A utility quad has two upper frame rails of 30 mm square steel box. This member ties them together under the seat and carries the air filter box.

- The rails' inner faces are 220 mm apart. Their tops and undersides are level with each other.
- The seat pan lies on the rails' tops and should rest on this member too. In a bump the rider may put 2.4 kN on its middle.
- The filter box, under 1 kg, and a sheet heat shield come up against it from below, level with the rails' undersides. From the machine's centre line, the box has its screws at 0 and 80 mm to the left, and the shield at 58 mm to the right, all on one line.
- The filter box's lid ends 19 mm ahead of that line, and the battery tray begins 17 mm behind it.
- Both are removed for service from below, where no hand reaches the top.
- Wet and muddy. 50 a year.

The member has to be 30 mm high to meet the seat pan above and the filter box below, and there are 36 mm of room fore and aft. The rails' own 30 × 30 × 2 mm box fits both, so I saw it from the same S355 stock, 220 mm long with square ends, and weld it between the rails.

With 2.4 kN in the middle of 220 mm the bending moment is 132 N m. At a screw hole the section modulus is about 1,700 mm³, so the stress is 78 MPa, far below yield.

Nobody can hold a nut on top, so the screws cut their own thread. Three 3.8 mm pilot holes for 4.8 mm tapping screws go through the lower wall only, at 0, 80 and −58 mm from the middle. Drilling through both walls needs one set-up, but so does drilling the lower wall alone, and three holes in the top would serve nothing. Water that creeps under the seat pan would run in through them, the screws would plug the way out below, and the bare inside would rust. It is coated together with the frame.

The model, in FreeCAD:

```python
"""Airbox cross. Its origin is on the machine's centre line; z runs along it to the left, and x points down."""

import FreeCAD as App
import Part
from FreeCAD import Vector

X = Vector(1, 0, 0)
PILOT = 3.8
RAIL = 30
RAIL_WALL = 2
RAIL_R = 3
RAIL_X = 125
AIRBOX_SCREWS = (0, 80)
SHIELD_SCREW_X = -58


def rounded_bar(w, h, r, length):
    """A bar along z with rounded long edges, centred on the origin."""
    bar = Part.makeBox(w, h, length, Vector(-w / 2, -h / 2, -length / 2))
    return bar.makeFillet(r, [e for e in bar.Edges if abs(e.CenterOfMass.z) < 0.001])


def hollow(w, h, wall, r, length):
    """A square or rectangular tube."""
    outside = rounded_bar(w, h, r, length)
    inside = rounded_bar(w - 2 * wall, h - 2 * wall, r - wall, length)
    return outside.cut(inside)


def drill(shape, d, spots, along, reach):
    """Holes through (reach long, about each spot)."""
    return shape.cut([Part.makeCylinder(d / 2, reach, p - along * (reach / 2), along) for p in spots])


BOX = (RAIL, RAIL, RAIL_WALL, RAIL_R)

p = hollow(*BOX, 2 * (RAIL_X - RAIL / 2))
p = drill(p, PILOT, [Vector(RAIL / 2, 0, x) for x in (*AIRBOX_SCREWS, SHIELD_SCREW_X)], X, reach=10)  # the lower wall only, to keep water out

result = p
Part.show(result)
```
